Inside a robot's shoulder drum, a braided cable bundle 15 mm thick sweeps over a ring of screw heads at every swing, ±145°. Something must keep it from chafing on them.

Heights count from the drum's floor, and positions from its axis.

- Sixteen M6 heads, 10 mm across, on a 122 mm circle, stand 4 mm high.
- Two M4 threads, 7.5 deep, lie at 30 mm either side of the axis.
- An M12 grease plug on the axis, flush with the floor, must come out with the part in place.
- The part goes in through a round opening of 142 mm and must stay below 15 mm, where the cables run.
- Load: only the cables' rubbing. Dry, 5 to 40 °C.
- Quantity: 800 a year.

The cables need a smooth, slippery surface with no edge to catch on. Acetal slides well against braid, and injection moulding gives the rounded shape in one shot.

The guard is an upturned dish, 141 mm across and 9 high, which passes the 142 mm opening. Its wall is 2 mm throughout, so the inside is 7 mm high and clears the screw heads by 3 mm. The outer edge is rounded to 4 mm.

Two wells go down to the floor for the M4 screws, whose heads lie sunk below the cables. A third well on the axis has a 14 mm hole, through which the M12 plug comes out. The wells' mouths are rounded to 3 mm outside and their roots to 1 mm, and all upright walls have 2° of draft.

The model, in FreeCAD:

```python
"""J1 screw guard."""

import math
import FreeCAD as App
import Part
from FreeCAD import Vector

CLEAR = {3: 3.4, 4: 4.5, 5: 5.5, 6: 6.6, 8: 9, 10: 11, 16: 18}
SHOULDER_EYE = 142
SCREW_GUARD = dict(play=1, high=9, wall=2, edge=4, root=1, screws=[(0, -30), (0, 30)], plug=14)  # it goes in through the eye
WELL = 11


def bore(d, z0, z1, places=((0, 0),)):
    """Cylinders from z0 to z1, to be cut from a part."""
    return [Part.makeCylinder(d / 2, z1 - z0, Vector(x, y, z0)) for x, y in places]


def prism(d, z0, z1, taper=0, place=(0, 0)):
    """A disc extruded from z0 to z1; a taper narrows it on the way."""
    x, y = place
    end = d / 2 - abs(z1 - z0) * math.tan(math.radians(taper))
    return Part.makeCone(d / 2, end, abs(z1 - z0), Vector(x, y, z0), Vector(0, 0, z1 - z0))


def level(part, z):
    """The round edges of a part that lie at one height."""
    return [e for e in part.Edges if isinstance(e.Curve, Part.Circle) and abs(e.CenterOfMass.z - z) < 0.01]


GUARD_HOLES = [
    (CLEAR[4], WELL, SCREW_GUARD["screws"]),
    (SCREW_GUARD["plug"], SCREW_GUARD["plug"] + 4, [(0, 0)]),
]  # hole, well, places


def guard_body(eye, inset):
    floor = SCREW_GUARD["wall"] - inset
    top = SCREW_GUARD["high"] - inset

    wells = []
    for _, well, places in GUARD_HOLES:
        for place in places:
            cup = prism(well + 2 * inset, SCREW_GUARD["high"], floor, taper=2, place=place)
            wells.append(cup.makeFillet(SCREW_GUARD["root"] + inset, level(cup, floor)))

    part = prism(eye - SCREW_GUARD["play"] - 2 * inset, 0, top, taper=2)
    part = part.makeFillet(SCREW_GUARD["edge"] - inset, level(part, top))
    part = part.cut(wells)

    roof = max(part.Faces, key=lambda f: f.CenterOfMass.z)
    mouths = [e for wire in roof.Wires if not wire.isSame(roof.OuterWire) for e in wire.Edges]
    return part.makeFillet(SCREW_GUARD["root"] + SCREW_GUARD["wall"] - inset, mouths)


eye = SHOULDER_EYE

part = guard_body(eye, 0).cut(guard_body(eye, SCREW_GUARD["wall"]))
for hole, _, places in GUARD_HOLES:
    part = part.cut(bore(hole, 0, SCREW_GUARD["wall"], places))

result = part
Part.show(result)
```
